Under a firefighting drone hangs a box with the mechanism that drops its load. This part closes the box on top. Datum: centre of the box, x along it.

- The box is 360 long and 190 wide. Its two side walls are 8 thick, with M4 threads in their top edges at x = ±60 and ±160, y = ±91.
- Four M8 bolts at (±150, ±78) run up through the box into 18 mm posts on the aircraft. Inside, 14 mm sleeves surround the bolts and end flush with the side walls; the posts press down from above.
- The aircraft's belly is 7 above the side walls.
- A siren of 0.4 kg hangs from a 40 mm wide beam fixed under this part. The beam runs out sideways at x = 0, from y = -42 to -300, and weighs 0.16 kg; the siren hangs at y = -262.
- A cable comes down at (-95, 20), in a grommet for a 16 mm hole in 3 mm.
- Rain, -10 to 50 °C. 60 a year.

Nothing here calls for more than a flat plate: the sleeves take the bolts' clamping force, and this part is only squeezed between them and the posts. It is laser cut from 3 mm 6061 and anodised black. The thickness suits the grommet and leaves 4 mm to the belly.

It measures 360 × 193 mm, standing 1.5 mm past each side wall. That is too little to make water drip clear of the joint, since a drop clings round so short a lip. So a thin bead of sealant goes on the walls' top edges before this part is screwed down. Eight 4.5 mm holes take the screws into the side walls, and four 9 mm holes pass the M8 bolts.

The siren's beam is held by two M4 screws, at y = -76 and -54. About the outer screw the siren pulls with 0.4 × 9.81 × 0.186 = 0.73 N m, and the beam's own weight with 0.16 × 9.81 × 0.095 = 0.15 N m. Together that is 0.88 N m, which is little for the plate. The beam's inner end, 34 mm behind that screw, presses up on the underside with 0.88 / 0.034 = 26 N; at the plate's edge the weight draws the beam away. The cable gets its 16 mm hole.

CAD program (OpenSCAD, mm):

```openscad
// Release roof.

$fn = 96;
eps = 0.01;

// clearance holes, ISO 273
CLEAR_4 = 4.5;
CLEAR_8 = 9;

function grid(x, y, about = [0, 0]) =
    [for (i = [-1, 1], j = [-1, 1]) about + [i * x, j * y]];

GROMMETS = [[-70, 20], [-195, -135]];
GROMMET_D = 16;
BOX_X = 25;
BOX_L = 360;
BOX_W = 190;
ROOF_T = 3;
SIDE_T = 8;
PLATE_W = BOX_W + 3;  // floor, roof and ends stand past the sides
BOX_BOLTS = grid(150, 78);
SIDE_XS = [-160, -60, 60, 160];
SIDE_SCREWS = [for (x = SIDE_XS, j = [-1, 1]) [x, j * (BOX_W - SIDE_T) / 2]];
BOOM_BOLTS = [-76, -54];

BOX_LEAD = GROMMETS[0] - [BOX_X, 0];

module holes(points, d) {
    for (p = points)
        translate([p[0], p[1], -eps])
            cylinder(d = d, h = ROOF_T + 2 * eps);
}

module release_roof() {
    difference() {
        translate([-BOX_L / 2, -PLATE_W / 2, 0])
            cube([BOX_L, PLATE_W, ROOF_T]);
        holes(SIDE_SCREWS, CLEAR_4);
        holes([for (y = BOOM_BOLTS) [0, y]], CLEAR_4);
        holes(BOX_BOLTS, CLEAR_8);
        holes([BOX_LEAD], GROMMET_D);
    }
}

release_roof();
```
